A cleaning robot's dust box lies under a lid that the user opens with one finger. Take the robot's centre at floor level as datum, rear +y. The lid fills a recess in the deck with 57.7 mm radii centred at (±25, 38.8), floor at z = 55.4 mm and deck surface at z = 57, open at the rear where the deck's edge has a 102.5 mm radius.

It turns about y = −26, z = 53, in 4.3 mm seats between 27 and 30 mm either side of centre; the deck's edge at y = −18.9 lies between hinge and lid, and its underside there, at z = 55.1, is the stop that the arms meet when the lid is open. It must open to 100° and survive 5 N at its open tip. At the rear it catches under a lip at y = 102.3, z = 42, inside a 20 mm wide notch. Shut, it holds down the dust box, top at z = 55.2, against about 6 N from the gaskets. The yearly need is 200,000.

The hinge lies under the deck, so two hooked arms dip beneath the deck's edge and carry pins outward into the seats. The arms are 9 mm wide and 3 mm thick. With 5 N at the tip, 130 mm from the hinge, they see 650 N mm / 27 mm³ = 24 MPa, which ABS carries. A plate of 1.6 mm throughout would be weaker. Where it leaves the arms, 118 mm from the tip, it takes 590 N mm. Spread at 45° over the arms' 3 mm, the moment would have 15 mm of plate at each arm, which would see 590 N mm / 12.8 mm³ = 46 MPa, above ABS's yield of about 45 MPa. So the plate is thickened downward to 3 mm between y = −17 and −11, from 18 to 30 mm either side of centre, where the recess's floor is open for the arms. These patches end 1 mm short of the dust box, and their edges slope at 45°, so that the plate has no sharp step where it bends. The thin plate starts 115 mm from the tip and has 22 mm at each arm, which sees 575 N mm / 18.8 mm³ = 31 MPa, so the lid bears the 5 N. The patches may leave slight sink marks on top.

Elsewhere the plate is 1.6 mm thick, and it fills the recess with a 0.7 mm seam. Four low pads near hinge and catch press on the dust box's rim.

A tongue 16 mm wide and about 1.3 mm thick hangs down to the catch. Its 1.4 mm barb bends it over about 15 mm, a strain near 1.2 %. The barb has a 30° ramp for shutting and 45° for opening, so a pull releases it. The barb is deep because the plate bows under the gaskets and takes up part of the hold. A side core frees the barb in the mould.

CAD program (build123d, mm):

```python
"""Lid."""

from math import atan2, cos, degrees, radians, sin, sqrt, tan
from build123d import *

WALL = 1.6
THIN = 1.2
DRAFT, FINE_DRAFT = 1, 0.6
RADIUS = 115
DECK = 57
CEILING = DECK - WALL
DECK_R = 102.5
NOTCH_EDGE = 102.3
LID_R = 57
LID_CENTRES = 50
LID_Y = 38.8
LID_REAR_R = 103.6
HINGE_Y = -26
HINGE_Z = 53
HINGE_PIN = 4
HINGE_PIN_LENGTH = 3.5
ARM_X, ARM_WIDTH = 22, 9
ARM_INNER_R, ARM_THICK, STOP_FACE = 8.5, 3, 0.8  # 5 N at the open lid's tip strain the arms to 24 MPa
PATCH_X, PATCH_Y, PATCH = 24, -14, (12, 6)  # the plate is as thick as the arms here, so that the same 5 N strain its thin part to 31 MPa
TONGUE_WIDTH = 16
TONGUE_Y = 101.9
TONGUE_END = 36.7
BARB = 1.4
CATCH_Z = 42
BOX_FRONT = -10
BOX_REAR = 87
BOX_TOP = 54
BOX_MIDDLE = (BOX_FRONT + BOX_REAR) / 2
CUT = Mode.SUBTRACT


def level(z):
    return Plane.XY.offset(z)


def lean(height, angle=FINE_DRAFT):
    return height * tan(radians(angle))


def polar(r, angle):
    return r * cos(radians(angle)), r * sin(radians(angle))


def drafted(amount, angle=DRAFT, mode=Mode.ADD, sketch=None):
    """Extrudes the sketch, or the pending one, along z, so that it narrows by the draft as it goes."""
    solids = []
    for solid in extrude(sketch, amount=amount, dir=(0, 0, 1), mode=Mode.PRIVATE).solids():
        start = solid.bounding_box().min.Z if amount > 0 else solid.bounding_box().max.Z
        sides = [face for face in solid.faces() if abs(face.normal_at().Z) < 0.01]
        solids.append(solid.draft(sides, Plane((0, 0, start), z_dir=(0, 0, amount)), angle))
    add(solids, mode=mode)


def turned(*corners, mode=Mode.ADD):
    """Revolves the (r, z) corners about z, at each current location."""
    with BuildPart(mode=Mode.PRIVATE) as body:
        with BuildSketch(Plane.XZ):
            Polygon(*corners, align=None)
        revolve(axis=Axis.Z)
    add(body.part, mode=mode)


def peg(d, root, tip, mode=Mode.ADD):
    """A drafted round boss or core that is d across at its tip."""
    turned((0, root), (d / 2 + lean(abs(tip - root)), root), (d / 2, tip), (0, tip), mode=mode)


def lid_outline(grow=0):
    """The oval, running out over the deck's edge at the rear."""
    with Locations((0, LID_Y)):
        SlotCenterToCenter(LID_CENTRES, 2 * (LID_R + grow))
    x, y = polar(1.2 * RADIUS, degrees(atan2(LID_Y, LID_CENTRES / 2)))
    Polygon((0, LID_Y), (LID_CENTRES / 2, LID_Y), (x, y), (-x, y), (-LID_CENTRES / 2, LID_Y), align=None)


def arm_hollow():
    """The inside of a hinge arm's hook, in y and z about the hinge; its straight side meets the stop."""
    bottom = -sqrt(ARM_INNER_R**2 - STOP_FACE**2)
    with BuildLine() as hook:
        Polyline((STOP_FACE, bottom), (STOP_FACE - lean(5 - bottom), 5), (ARM_INNER_R + 0.1, 5), (ARM_INNER_R, 0))
        RadiusArc((ARM_INNER_R, 0), (STOP_FACE, bottom), ARM_INNER_R)
    make_face(hook.edges())


pin_r, hook = HINGE_PIN / 2, CATCH_Z
outer_r, back, root = ARM_INNER_R + ARM_THICK, STOP_FACE - ARM_THICK, CEILING - HINGE_Z + 0.2
with BuildPart() as lid:
    with BuildSketch(level(CEILING)):
        lid_outline()
    extrude(amount=WALL)
    turned((0, CEILING), (LID_REAR_R, CEILING), (LID_REAR_R, DECK - LID_REAR_R + DECK_R), (DECK_R, DECK), (0, DECK), mode=Mode.INTERSECT)

    # Two hooked arms that pass under the deck's edge, each with a pin outward
    for side in (1, -1):
        across = Plane.YZ.offset(side * ARM_X).shift_origin((side * ARM_X, HINGE_Y, HINGE_Z))
        with BuildPart():
            with BuildSketch(across):
                with BuildLine():
                    foot = (back + 0.15, -sqrt(outer_r**2 - (back + 0.15) ** 2))
                    Polyline(foot, (back, 0), (-pin_r / 2, pin_r / 2), (pin_r, pin_r / 2), (pin_r, root), (outer_r + 0.05, root), (outer_r, 0))
                    RadiusArc((outer_r, 0), foot, outer_r)
                make_face()
                Circle(pin_r)
            extrude(amount=ARM_WIDTH, both=True)
            with BuildSketch(level(DECK)):
                with Locations((side * ARM_X, HINGE_Y)):
                    Rectangle(ARM_WIDTH, 30)
            drafted(-20, FINE_DRAFT, Mode.INTERSECT)
            with BuildSketch(across):
                Circle(pin_r - 0.05)
            extrude(amount=side * (ARM_WIDTH / 2 + HINGE_PIN_LENGTH))
        with BuildSketch(across):
            arm_hollow()
        extrude(amount=ARM_WIDTH / 2 + 0.2, both=True, mode=CUT)

    # Thicker patches of plate at the arms, with sloping edges, over the openings in the recess's floor
    with BuildSketch(level(CEILING)):
        with Locations((0, PATCH_Y)), GridLocations(2 * PATCH_X, 0, 2, 1):
            Rectangle(*PATCH)
    drafted(DECK - ARM_THICK - CEILING, 45)

    # Snap tongue behind the finger notch, with a ramp of 30 degrees on and 45 off
    with BuildPart():
        with BuildSketch(Plane.YZ):
            Polygon((TONGUE_Y - 1.4, CEILING), (TONGUE_Y - THIN, TONGUE_END), (TONGUE_Y - 0.2, TONGUE_END), (NOTCH_EDGE + BARB, hook - BARB - 0.4), (NOTCH_EDGE + BARB, hook - BARB),
                    (TONGUE_Y, hook + NOTCH_EDGE - TONGUE_Y), (TONGUE_Y, CEILING), align=None)
        extrude(amount=TONGUE_WIDTH, both=True)
        with BuildSketch(level(CEILING)):
            with Locations((0, TONGUE_Y)):
                Rectangle(TONGUE_WIDTH, 10)
        drafted(-20, DRAFT, Mode.INTERSECT)

    # Pads near the hinge and the catch, which hold the dust box down by its rim
    with Locations((0, BOX_MIDDLE)), GridLocations(30, BOX_REAR - BOX_FRONT - 3, 2, 2):
        peg(3, CEILING, BOX_TOP + THIN)

result = lid.part
```
